A drone's payload hangs from two level carbon rails of 12 mm outside diameter and 1 mm wall, and four of these parts grip them. Measured from the rail's axis, the payload tray's flat top lies 10 mm below, and its 4.5 mm hole is 12.5 mm to the side. A strut fits under the tray with the same hole; together they are 8 mm thick, and only the underside is open to a tool. Along the rail, a fixed hanger begins 7 mm from the hole's centre. The payload is 6 kg, so each part carries 30 N at 2 g and must not slide under 15 N along the rail. It should come off the rail without tools other than a hex key. That makes 120 a year.

One screw should do everything: grip the rail and hold tray and strut. So I use a split block with the screw beside the rail. Entering from below, it passes a 4.5 mm hole in the lower jaw and threads M4 into the upper one, which pulls the tray up and closes the slit together.

The jaws surround a 12.06 mm bore, close enough to grip evenly, but only a light torque keeps them from crushing the thin tube. An M4's usual 3 N·m pulls with about 3,750 N, which the jaws lever up to 9,600 N on the rail: 80 MPa over its 12 x 10 mm, and 480 MPa round its 1 mm wall, too much for a rolled tube. So the screw is tightened to 0.5 N·m, with threadlocker. That still presses with 1,600 N, and at a friction of 0.2 one jaw alone holds 320 N against the 15 N. The slit is 3 mm wide, so it never closes before the rail is held. Round the rail the wall is 4 mm, thin enough to flex. The upper jaw is 8.5 mm thick, which gives the thread about twice its diameter.

The block is 20 mm high, so its flat underside meets the tray, and 10 mm wide, which leaves 2 mm to the hanger.

Aluminium 6061 holds a thread that is undone often, where plastic would creep. Outline, bore and slit are all milled from one side.

The part in build123d (millimetres):

```python
"""Rail clamp. Drawn flat about the rail; one screw along y carries strut and tray and draws the slit shut."""

from build123d import *

CLEAR = {2.5: 2.9, 3: 3.4, 4: 4.5}
RAIL_D = 12
CLAMP_W = 10
CLAMP_HALF = 10
CLAMP_SCREW = 12.5
CLAMP_SLIT = 3
PLUS_Y = (0, 1, 0)
MINUS_Y = (0, -1, 0)
STANDING = (Align.CENTER, Align.CENTER, Align.MIN)


def facing(point, way, across=None):
    """The place at a point whose z runs that way."""
    return Plane(point, x_dir=across, z_dir=way).location


def boss(d, start, way, length, mode=Mode.ADD):
    with Locations(facing(start, way)):
        Cylinder(d / 2, length, align=STANDING, mode=mode)


def hole(d, start, way, depth):
    boss(d, start, way, depth, Mode.SUBTRACT)


back = -CLAMP_SCREW - 5
with BuildPart() as clamp:
    with BuildSketch():
        Circle(CLAMP_HALF)
        Rectangle(-back, 2 * CLAMP_HALF, align=(Align.MAX, Align.CENTER))
        Circle(RAIL_D / 2 + 0.03, mode=Mode.SUBTRACT)
        Rectangle(-back, CLAMP_SLIT, align=(Align.MAX, Align.CENTER), mode=Mode.SUBTRACT)
    extrude(amount=CLAMP_W)
    hole(CLEAR[4], (-CLAMP_SCREW, 0, CLAMP_W / 2), MINUS_Y, CLAMP_HALF)
    hole(4, (-CLAMP_SCREW, 0, CLAMP_W / 2), PLUS_Y, CLAMP_HALF)

result = clamp.part
```
